This part joins a horizontal air cylinder to the rear end of a box-section arm. All positions are from the cylinder's axis.

- Arm side: a steel flange 140 wide, 160 high and 12 thick, its middle 8 mm above the axis, with a 44 x 94 mm opening. Its six 9 mm holes lie 54 mm to either side, at heights of -56, 8 and 72 mm. M8 x 30 screws come through from the arm's side. Seen from the arm, with x to the right and y up, two 8.25 mm dowel holes lie at (-54, -24) and (54, 40).
- Cylinder side: a 65 mm long rod lock with a register 49.94 mm across and 3 mm high. Four M12 x 90 screws on a 60 mm square pass through this part and the lock into cylinder threads 22 mm deep.
- A 25 mm piston rod runs through the middle.
- The cylinder presses toward the arm with up to 4.4 kN. Its 12 kg overhang by about 0.4 m.
- Annual need: 60.

The thrust pushes this part against the arm, so the screws only have to hold the overhanging cylinder: 12 × 9.81 × 0.4 = 47 N m. Aluminium is enough for that, and it keeps weight off the end of the arm.

The outline repeats the flange, 140 x 160 mm. Thickness follows from the M12 heads. They partly lie under the flange, so they must be sunk. Counterbores 13 mm deep put 12 mm heads 1 mm below the face. In a 20 mm plate 7 mm remains under each head, and the M12 x 90 screws reach 18 mm into the cylinder.

The same 20 mm gives the M8 screws 18 mm of thread. A 50 mm bore takes the register, with a small chamfer on that side. Two 8 mm dowels, set diagonally, bring the cylinder back to within 0.25 mm of the same place after service; that is their play in the flange's 8.25 mm holes.

The blank is laser-cut and all holes are milled.

The model, in CadQuery:

```python
"""Cylinder mount. The origin lies on the cylinder's axis, y is up, and z runs from the rod lock's face (z = 0) toward the arm."""

import cadquery as cq

CLEAR = {3: 3.4, 4: 4.5, 5: 5.5, 6: 6.6, 8: 9, 10: 11, 12: 13.5, 16: 18}  # ISO 273 medium, but M16 has 0.5 more
COUNTERBORE = {4: (8, 4.5), 12: (20, 13)}
DOWEL_D = 8
LEAD_IN = 1
FLANGE_W = 140
FLANGE_H = 160
FLANGE_R = 8
FLANGE_UP = 8  # height of the outline's middle over the cylinder's axis, as on the arm's flange
MOUNT_T, MOUNT_SCREWS, MOUNT_DOWEL = 20, (108, 64), 32
LIFT_SQUARE, LIFT_PILOT = 60, 50  # round-body cylinder

MOUNT_HOLES = [(i * MOUNT_SCREWS[0] / 2, FLANGE_UP + j * MOUNT_SCREWS[1]) for i in (-1, 1) for j in (-1, 0, 1)]
MOUNT_DOWELS = [(s * MOUNT_SCREWS[0] / 2, FLANGE_UP + s * MOUNT_DOWEL) for s in (-1, 1)]

result = (
    cq.Workplane("XY")
    .center(0, FLANGE_UP)
    .rect(FLANGE_W, FLANGE_H)
    .extrude(MOUNT_T)
    .edges("|Z")
    .fillet(FLANGE_R)
    .faces(">Z")
    .workplane(origin=(0, 0, MOUNT_T))
    .hole(LIFT_PILOT)
    .faces("<Z")
    .edges("%CIRCLE")
    .edges(cq.selectors.RadiusNthSelector(-1))
    .chamfer(LEAD_IN / 2)
    .faces(">Z")
    .workplane(origin=(0, 0, MOUNT_T))
    .rarray(LIFT_SQUARE, LIFT_SQUARE, 2, 2)
    .cboreHole(CLEAR[12], *COUNTERBORE[12])
    .faces(">Z")
    .workplane(origin=(0, 0, MOUNT_T))
    .pushPoints(MOUNT_HOLES)
    .hole(8)
    # holes for pins, with their lead-in
    .faces(">Z")
    .workplane(origin=(0, 0, MOUNT_T))
    .pushPoints(MOUNT_DOWELS)
    .cskHole(DOWEL_D, DOWEL_D + LEAD_IN, 90)
)
```
